Two of these members run lengthwise under the upper body of a patrol robot and pass its weight to the chassis. That makes 120 a year.

Datum: the middle of its length. A 2 mm steel floor lies against its underside, and below that are two rubber mounts with M10 threads facing up, 495 mm each way. From inside, two cross pieces of 40 x 40 slotted profile butt against it at x -20 and 120, each with an M8 thread in its end. They carry the camera mast and the equipment rack. The floor itself hangs on the member by M6 screws from below, at x -170, 60 and 170.

The upper body weighs up to 100 kg; reckon with 3 g, half on each member, near the middle. Later users will want to fix extra equipment anywhere along it. It is dry inside.

Room for later equipment, and cross pieces of slotted profile, both point to the same stock: 40 x 40 profile with 8 mm slots, in 6063-T6. It needs only sawing, drilling and tapping.

Half of 100 kg at 3 g is 1,470 N. In the middle of the 990 between the mounts it makes 364 Nm. The section modulus is about 6,900 mm3, so the stress is 53 MPa, well within this alloy.

I saw it to 1,030, so that it ends 20 mm beyond each mount's bolt. At the mounts a 10.5 hole goes through the full height, and a long M10 bolt clamps profile, floor and rubber together. Two 8.5 holes go through sideways for the M8 bolts into the cross pieces.

The floor's three M6 threads are cut in the profile's core. Its screws then can't slide along the slot, and no slot nuts have to be held while fitting.

CAD program (CadQuery, mm):

```python
"""Payload rail."""

import cadquery as cq

MOUNT_X = 495
PROFILE = 40
MAST_X = (-20, 120)
PAYLOAD_RAIL_X = MOUNT_X + PROFILE / 2
RAIL_SCREWS_X = (-170, 60, 170)


def both(half):
    return -half, half


PROFILE_SIDE = [(-17, -20), (-4.1, -20), (-4.1, -15.5), (-10, -15.5), (-10, -13), (-4.5, -7.5), (4.5, -7.5), (10, -13), (10, -15.5), (4.1, -15.5), (4.1, -20), (17, -20)]
PROFILE_OUTLINE = [(x * c - y * s, x * s + y * c) for c, s in ((1, 0), (0, 1), (-1, 0), (0, -1)) for x, y in PROFILE_SIDE]      # 40 x 40, slot 8
PROFILE_CORE = 6.75


def profile(length):
    """Slotted profile along x, about its middle."""
    return (
        cq.Workplane("YZ", origin=(-length / 2, 0, 0))
        .polyline(PROFILE_OUTLINE).close()
        .circle(PROFILE_CORE / 2)
        .extrude(length)
    )


PAYLOAD_MOUNT_HOLES = [(x, 0) for x in both(MOUNT_X)]
PAYLOAD_CROSS_HOLES = [(x, 0) for x in MAST_X]
PAYLOAD_TAPS = [(x, 0) for x in RAIL_SCREWS_X]      # M6, from below: the floor hangs on these


def make_payload_rail():
    top = cq.Workplane("XY", origin=(0, 0, PROFILE / 2))
    side = cq.Workplane("XZ", origin=(0, -PROFILE / 2, 0))
    return (
        profile(2 * PAYLOAD_RAIL_X)
        .copyWorkplane(top).pushPoints(PAYLOAD_MOUNT_HOLES).hole(10.5)
        .copyWorkplane(side).pushPoints(PAYLOAD_CROSS_HOLES).hole(8.5)
        .copyWorkplane(top).pushPoints(PAYLOAD_TAPS).hole(6)
    )


result = make_payload_rail()
```
